- Holds 10 litres of crop spray inside a drone's body. Datum: the craft's axis and the top of the ring that carries the tank; nose toward −Y.
- Ring: opening radius 131 mm. Deck above at 129 mm, with foam pads 4 mm thick when pressed.
- Six arm brackets at 0°, 60° and so on reach in to radius 145 over 74 mm of width, with leads behind them. A pump lead rises at (0, −147). Ahead of it a strap's two feet, 36 mm wide, reach in to y = −158, one on the ring and one under the deck; each is 3 mm thick with 3 mm corner rounds, and 5 mm thick at its nuts, which lie within 23 mm of width.
- Body's inside radius: 166 mm, open for 66 mm between the brackets.
- Filler: weld-on neck for a 48 mm hole, axis at (0, 246), clear of the canopy.
- Below: weld-on outlet for a 25 mm hole and level switch for a 14 mm hole. The floor may lie 65 mm below the ring's top at most. At the nose the pump's inlet, its top 42 mm below the ring's top, reaches in to y = −118.
- Landings of 10 g; pesticides, sun.
- 600 a year.

One closed hollow shell with a spout, at 600 a year, suits rotational moulding: the tool is cheap and there is no seam to leak. HDPE stands the chemicals and lets the bought neck and outlet be spin-welded on; for the sun it must be a UV-stabilised grade. The wall is 3 mm.

The drum, 165 mm in radius and 125 mm high, rests by its shoulder on the ring and meets the pads above. Six grooves, 80 mm wide and cut in to radius 141, clear the brackets and leads; a narrow one at the nose clears the pump's lead and the strap's nuts, and the strap's wider feet pass the tank's rounded edges with nearly 2 mm to spare. That leaves about 8.4 litres, spout included. A belly of 128 mm radius hangs through the ring and adds about 2.3, which makes 10.7 to the brim.

The belly's floor falls about 15° to a sump 56 mm down, where outlet and switch sit, so little liquid stays behind. The spout's underside also falls 15° back toward the drum. The mould parts at 108 mm, with 1° of draft each way and 8 mm rounds. A shallow dish stiffens the roof.

The model, in build123d:

```python
"""Tank."""

import math
from functools import cache
from build123d import *

TANK_R, TANK_WALL, TANK_DRAFT, TANK_ROUND = 165, 3, 1, 8
TANK_H, TANK_PARTING = 125, 108  # above the ring that it rests on
GROOVE_FLOOR, GROOVE_W = 141, 80  # room for each arm bracket and its leads
NOSE_FLOOR, NOSE_W = 140, 26  # way for the pump's lead
BELLY_R, BELLY_H, SUMP_R, SUMP_H = 128, 35, 52, 56
FILLER_Y, SPOUT_R, SPOUT_ROOT_R, SPOUT_LOW, SPOUT_FALL = 246, 37, 27, 92, 15
FILLER_HOLE = 48
OUTLET_HOLE = 25
OUTLET_Y, LEVEL_X, LEVEL_HOLE, DISH_R, DISH_H = 24, -36, 14, 62, 4


def sin(degrees):
    return math.sin(math.radians(degrees))


def cos(degrees):
    return math.cos(math.radians(degrees))


def tan(degrees):
    return math.tan(math.radians(degrees))


def creases(part):
    """The edges at which two faces meet at an angle."""
    normals = {}
    for face in part.faces():
        for edge in face.edges():
            normals.setdefault(edge, []).append(face.normal_at(edge.position_at(0.5)))
    return [edge for edge, n in normals.items() if len(n) == 2 and n[0].get_angle(n[1]) > 5]


def belt_outline(circles, inset=0):
    """The outline of a belt round circles (x, radius) that lie in a row."""
    with BuildSketch() as outline:
        for (x0, r0), (x1, r1) in zip(circles, circles[1:]):
            s = (r0 - r1) / (x1 - x0)
            c = math.sqrt(1 - s * s)
            a, b = r0 - inset, r1 - inset
            Polygon((x0 + a * s, -a * c), (x1 + b * s, -b * c), (x1 + b * s, b * c), (x0 + a * s, a * c), align=None)
        for x, r in circles:
            with Locations((x, 0)):
                Circle(r - inset)
    return outline.sketch


@cache
def tank_form(inset=0):
    """The tank as a solid, inset from its skin; its shoulder lies on z = 0."""
    with BuildPart() as form:
        with BuildSketch(Plane.XY.offset(TANK_PARTING)):
            Circle(TANK_R - inset)
            with PolarLocations(GROOVE_FLOOR + 20, 6):
                RectangleRounded(40 + 2 * inset, GROOVE_W + 2 * inset, 5 + inset, mode=Mode.SUBTRACT)
            with Locations((0, -NOSE_FLOOR - 20)):
                RectangleRounded(NOSE_W + 2 * inset, 40 + 2 * inset, 5 + inset, mode=Mode.SUBTRACT)
            offset(amount=inset - TANK_ROUND - 3, kind=Kind.ARC)  # in and out again rounds the grooves' edges
            offset(amount=TANK_ROUND + 3 - inset, kind=Kind.ARC)
        extrude(amount=TANK_H - inset - TANK_PARTING, taper=TANK_DRAFT)
        extrude(form.faces().sort_by(Axis.Z)[0], amount=TANK_PARTING - inset, taper=TANK_DRAFT)
        fillet(form.edges().group_by(Axis.Z)[0] + form.edges().group_by(Axis.Z)[-1], TANK_ROUND - inset)
        with BuildPart() as spout:  # the filler reaches out between the two tail arms
            plan = Pos(0, 0, TANK_PARTING) * Rot(0, 0, 90) * belt_outline([(TANK_R - 45, SPOUT_ROOT_R), (FILLER_Y, SPOUT_R)], inset)
            extrude(plan, amount=TANK_H - inset - TANK_PARTING, taper=TANK_DRAFT)
            extrude(spout.faces().sort_by(Axis.Z)[0], amount=TANK_PARTING - 10, taper=TANK_DRAFT)
            split(bisect_by=Plane((0, FILLER_Y + SPOUT_R, SPOUT_LOW), z_dir=(0, -sin(SPOUT_FALL), cos(SPOUT_FALL))).offset(inset))
            fillet(creases(spout.part), TANK_ROUND - inset)
        with BuildSketch(Plane.XZ) as belly:
            fall = math.degrees(math.atan2(SUMP_H - BELLY_H, BELLY_R - SUMP_R))
            Polygon((0, 10), (0, -SUMP_H + inset), (SUMP_R - inset * tan(fall / 2), -SUMP_H + inset), (BELLY_R - inset, -BELLY_H + inset * tan(45 - fall / 2)), (BELLY_R - inset + (BELLY_H + 10) * tan(TANK_DRAFT), 10), align=None)
            fillet([v for v in belly.vertices() if v.X > 1 and v.Y < 0], 2 * TANK_ROUND - inset)
        revolve(axis=Axis.Z)
        fillet(form.edges().filter_by(GeomType.CIRCLE).filter_by(lambda e: abs(e.center().Z - inset) < 0.01 and BELLY_R - 5 < e.radius < BELLY_R + 2), 2 + inset)
        with BuildSketch(Plane.XZ):  # a dish stiffens the roof
            sink = inset * tan(10)
            Polygon((0, TANK_H + 5), (0, TANK_H - DISH_H - inset), (DISH_R + sink, TANK_H - DISH_H - inset), (DISH_R + sink + (DISH_H + inset + 5) / tan(20), TANK_H + 5), align=None)
        revolve(axis=Axis.Z, mode=Mode.SUBTRACT)
    return form.part


TANK_HOLES = [((0, FILLER_Y, TANK_H), -1, FILLER_HOLE), ((0, OUTLET_Y, -SUMP_H), 1, OUTLET_HOLE), ((LEVEL_X, 0, -SUMP_H), 1, LEVEL_HOLE)]  # place, way in, diameter

with BuildPart() as tank:
    add(tank_form())
    add(tank_form(TANK_WALL), mode=Mode.SUBTRACT)
    for place, _, d in TANK_HOLES:
        with Locations(place):
            Cylinder(d / 2, 3 * TANK_WALL, mode=Mode.SUBTRACT)

result = tank.part
```
